This is the left half of a toy robot's torso and backpack; a right half meets it at the middle plane. Datum: the waist axis at floor level. x is left, y is rear, z is up.

- Below: the gearbox rim, 26.9 mm in radius, ends at z 70.1. Screw heads of the base pass beneath at z 68.2. The base's rim, 34.2 mm in radius, ends at z 70 and turns under the backpack.
- Inside: a motor lies along y at x 16. Its flat top, at z 90.05, must be kept from lifting, and its terminals end at y 45.
- Top: two 4.6 mm pillars end at z 99.7, at y −11 and 12. Motor leads rise at y −2.5. The neck is screwed down on the pillars.
- Front: a separate plate, 15 to 21 mm wide, fills an opening from z 88 up.
- Arm: a 4 mm split peg enters along x at y −2, z 95.3. Its flange bears at x 33.5 and its barbs catch 8.2 mm further in. A 4 × 1 mm O-ring gives friction. The arm loads it with 6 N·mm.

100,000 a year; children open and close it.

The halves close sideways, so nearly everything is drawn along x. The arm's stub and bore, the pegs and the screw tube all lie that way and need no slide. ABS at 1.5 mm gives a tough, good-looking shell.

The trunk is 28.6 mm in radius, which leaves about 0.2 mm round the gearbox rim. At the front, where the chest leans in, a plain wall would leave only 0.04, and moulding scatter can close that. So the wall's inside is relieved there by 0.15 mm, up to z 70.6 and 9 mm from the seam, which makes the gap 0.19; behind the shallow step outside, the wall is still about 0.95 mm thick. The right half's designer is asked for the same relief. The trunk's lower edge, at z 69.2, passes 1 mm over the turning screw heads. The backpack ends at y 47, so its inner face, which closes in with the draft, lies 0.4 mm behind the inner terminal and 0.2 behind the outer. Its floor clears the base's rim by half a millimetre. A rib stops 0.2 to 0.3 mm above the motor.

The stub reaches out to x 33.4. Its 4.2 mm bore has a 5.6 mm recess at the mouth, which squeezes the 1 mm cord to 0.8.

Two 2 mm pegs align the seam. One screw closes the backpack, down a tube that reaches 6 mm past the seam, so a short screw will do. At the top a small lip stands 1.5 mm up beside the seam, for the neck to hold together with its partner.

The part in FreeCAD (millimetres):

```python
"""Left torso."""

import FreeCAD as App
import Part
from FreeCAD import Vector
from math import radians, sin, sqrt, tan

WALL = 1.5
DRAFT = 0.7
SCREW_CLEAR, COUNTERBORE = 2.5, 5.2
BOSS = 4.6
PEG, PEG_LONG = 2.4, 2.9  # locating pegs
RUN = 0.2
RING_Z = (64.2, 70)
MOTOR_Z = 82.5
MOTOR_FLATS = 15.1
TORSO_R, TORSO_Z = 28.6, (69.2, 99.7)  # its lower edge passes 1 over the base's screw heads
CHEST = [(66, -29.1, 30.5), (102, -23.2, 50)]  # height, front, radius across
PACK = [(13.5, 70.4), (31, 70.4), (47, 74.8), (47, 99.7), (13.5, 99.7)]
PACK_SCREW, PACK_JOINT = (25.5, 94.4), 6
TORSO_PEGS = [(-23.6, 84), (43.4, 96)]
PLATE_Z, PLATE_W = 88, (14.8, 20.8)
TORSO_TIE = (1.5, 2.6, 8.4)  # a lip on each half's seam, which the neck holds shut: its width, and from y to y
SHOULDER, STUB_D, STUB_END, STUB_ROOT = (37.3, -2, 95.3), 7.3, 33.4, 25.4
ARM_PEG = 4
SQUEEZED = 0.8
RING_ROOM = 1.3
NECK_SCREWS, NECK_HOLE = [(0, -11), (0, 12)], (0, -2.5)
X = Vector(1, 0, 0)
Z = Vector(0, 0, 1)


def post(at, way, d, length, draft=DRAFT):
    """A round boss, peg or core pin, d across at its start; it narrows by the draft."""
    tip = d / 2 - length * tan(radians(draft))
    if draft:
        return Part.makeCone(d / 2, tip, length, Vector(*at), way)
    return Part.makeCylinder(d / 2, length, Vector(*at), way)


def peg(at, way, d=PEG):
    """A straight peg with a lead-in."""
    return turned([(0, 0), (d / 2, 0), (d / 2, PEG_LONG - 0.4), (d / 2 - 0.3, PEG_LONG), (0, PEG_LONG)], at, way)


def rib(x0, x1, y0, y1, z0, z1, draft=DRAFT):
    """A block that narrows by the draft from x0 to x1."""
    ends = []
    for x, less in (x0, 0), (x1, abs(x1 - x0) * tan(radians(draft))):
        corners = [Vector(x, y0 + less, z0 + less), Vector(x, y1 - less, z0 + less), Vector(x, y1 - less, z1 - less), Vector(x, y0 + less, z1 - less)]
        ends.append(Part.makePolygon(corners + corners[:1]))
    return Part.makeLoft(ends, True, True)


def block(x0, x1, y0, y1, z0, z1):
    return Part.makeBox(x1 - x0, y1 - y0, z1 - z0, Vector(x0, y0, z0))


def turned(points, at, way):
    """A solid of revolution from (radius, height) corners, which stands at a point and goes the given way."""
    corners = [Vector(r, 0, z) for r, z in points]
    solid = Part.Face(Part.makePolygon(corners + corners[:1])).revolve(Vector(0, 0, 0), Z, 360)
    solid.Placement = App.Placement(Vector(*at), App.Rotation(Z, way))
    return solid


def rounded(points, radii, inset=0):
    """A closed outline with a radius for each corner, 0 for a sharp one; only an all-round outline can be inset."""
    runs = []
    for k, (corner, r) in enumerate(zip(points, radii)):
        if not r:
            runs.append([corner])
            continue
        a = (points[k - 1] - corner).normalize()
        b = (points[(k + 1) % len(points)] - corner).normalize()
        half_angle, middle = a.getAngle(b) / 2, (a + b).normalize()
        centre = corner + middle * (r / sin(half_angle))
        reach = r / tan(half_angle)
        arc = [corner + a * reach, centre - middle * r, corner + b * reach]
        runs.append([centre + (p - centre) * ((r - inset) / r) for p in arc])
    edges = []
    for k, run in enumerate(runs):
        if len(run) == 3:
            edges.append(Part.Arc(*run).toShape())
        edges.append(Part.makeLine(run[-1], runs[(k + 1) % len(runs)][0]))
    return Part.Wire(edges)


def tapered(points, r, length, draft=DRAFT, inset=0):
    """A prism along x with round corners, which narrows by the draft."""
    radii = [r] * len(points)
    start = rounded(points, radii, inset)
    end = rounded([p + X * length for p in points], radii, inset + length * tan(radians(draft)))
    return Part.makeLoft([start, end], True, True)


def chest_body(depth):
    """All that lies behind the torso's leaning front, so far under its surface."""
    sections = []
    for z, front, r in CHEST:
        back = front + r - sqrt((r - depth) ** 2 - 27 ** 2)
        arc = [Vector(-27, back, z), Vector(0, front + depth, z), Vector(27, back, z)]
        rest = [arc[2], Vector(33, back + 5, z), Vector(33, 60, z), Vector(-33, 60, z), Vector(-33, back + 5, z), arc[0]]
        sections.append(Part.Wire([Part.Arc(*arc).toShape(), *Part.makePolygon(rest).Edges]))
    return Part.makeLoft(sections, True, True)


def torso_body(depth):
    """The left half of torso and backpack, so far under the surface; hollow forms run out at the bottom."""
    r, top, slope = TORSO_R - depth, TORSO_Z[1] - depth, tan(radians(DRAFT))
    low = TORSO_Z[0] - (1 if depth else 0)

    corners = [Vector(x, 0, z) for x, z in [(0, 67), (r, 67), (r, 87), (r - 1.3, top + 0.3), (0, top + 0.3)]]
    outline = rounded(corners, [0, 0, 0, 2.2 - depth, 0])
    trunk = Part.Face(outline).revolve(Vector(0, 0, 0), Z, 360)
    trunk = trunk.common(chest_body(depth))
    corners = [Vector(x, -40, z) for x, z in [(0, low), (30, low + 30 * slope), (30, top - 30 * slope), (0, top), (0, low)]]
    trunk = trunk.common(Part.Face(Part.makePolygon(corners)).extrude(Vector(0, 80, 0)))

    length = r - 0.1
    pack = tapered([Vector(0, y, z) for y, z in PACK], 4.5, length, inset=depth)
    pack = pack.makeFillet(2.2 - depth, [e for e in pack.Edges if e.CenterOfMass.x > length - 0.01])
    return trunk.fuse(pack).removeSplitter()


def plate_outline(more):
    """The chest plate seen from the front, as a prism."""
    low, top = PLATE_W[0] / 2 + more, PLATE_W[1] / 2 + more + 0.6
    points = [(0, PLATE_Z - more - 0.1), (low, PLATE_Z - more), (top, TORSO_Z[1] + 2), (-top, TORSO_Z[1] + 2), (-low, PLATE_Z - more)]
    outline = rounded([Vector(x, -18, z) for x, z in points], [0, 1.2 + more, 0, 0, 1.2 + more])
    return Part.Face(outline).extrude(Vector(0, -14, 0))


def torso_openings():
    """The chest plate's notch, and holes in the top for the two pillars and the motor leads."""
    top = TORSO_Z[1]
    return [plate_outline(0.1).common(rib(-1, 20, -40, -20.5, 80, 110)), post((*NECK_HOLE, top - 3), Z, 8, 4, 0), *[post((*at, top - 3), Z, BOSS + 0.3, 4, 0) for at in NECK_SCREWS]]


def torso_screw_well():
    """With a bevelled mouth."""
    return post((WALL - PACK_JOINT, *PACK_SCREW), X, COUNTERBORE - 0.2, 35, -0.55).fuse(post((TORSO_R - 1, *PACK_SCREW), X, COUNTERBORE, 1.1, -45))


def pivot_eye(at, way, deep):
    """The bore for an arm's peg, with a recess for the friction ring at its mouth."""
    bore, recess = (ARM_PEG + RUN) / 2, ARM_PEG / 2 + SQUEEZED
    return turned([(0, 0), (recess + 0.15, 0), (recess, 0.2), (recess, RING_ROOM), (bore, RING_ROOM), (bore, deep), (0, deep)], at, way)


inside = torso_body(WALL / 2)
half = torso_body(0).cut(torso_body(WALL))
half = half.cut(block(-1, 9, -40, -20, 68, 70.6).common(torso_body(WALL - 0.15)))  # relief for the gearbox rim, where the chest leans in
for opening in torso_openings():
    half = half.cut(opening)
half = half.cut(block(2.2, 20, -40, -25.3, 68, RING_Z[1] + 1.1).cut(torso_body(0.4)))  # a shallow step in the rim, beside the front seam
half = half.fuse(rib(0, TORSO_TIE[0], *TORSO_TIE[1:], TORSO_Z[1] - 0.5, TORSO_Z[1] + WALL))
half = half.fuse(post((STUB_END, *SHOULDER[1:]), -X, STUB_D - 0.1, STUB_END - STUB_ROOT, -DRAFT))
half = half.cut(pivot_eye((STUB_END, *SHOULDER[1:]), -X, STUB_END - 24))
cradle = rib(28, 10, 30.6, 32.1, MOTOR_Z + MOTOR_FLATS / 2 + 0.15, 100, 0.55)
ledge = rib(24, 9, -20.2, -13.6, 95.4, 96.8)
web = rib(27.5, 0, PACK_SCREW[0] - 2.3, PACK_SCREW[0] + 2.3, PACK_SCREW[1] + 1.2, 100, 0.55)
for part in (cradle, ledge, web):  # they keep the motor in its bed, back the chest plate and tie the screw's tube to the roof
    half = half.fuse(part.common(inside))
half = half.fuse(rib(27.6, 26.2, 37.7, 46, 74, 96.1).common(inside)).removeSplitter()

# long dimple in the backpack's side
y, z = 41.3, 85.4
corners = [Vector(TORSO_R - 1.3, y + dy, z + dz) for dy, dz in [(-2.5, -9.5), (2.5, -9.5), (2.5, 9.5), (-2.5, 9.5)]]
half = half.cut(tapered(corners, 2.2, 1.6, -5))

for at in TORSO_PEGS:
    half = half.fuse(post((0, *at), X, 3.9, 28, -0.55).common(inside))
    half = half.fuse(peg((0, *at), -X, PEG - 0.4))
half = half.fuse(post((-PACK_JOINT, *PACK_SCREW), X, 7, TORSO_R - 1 + PACK_JOINT, -0.55))
half = half.cut(torso_screw_well())
half = half.cut(post((-PACK_JOINT, *PACK_SCREW), X, SCREW_CLEAR, 2, 0))

result = half.removeSplitter()
Part.show(result)
```
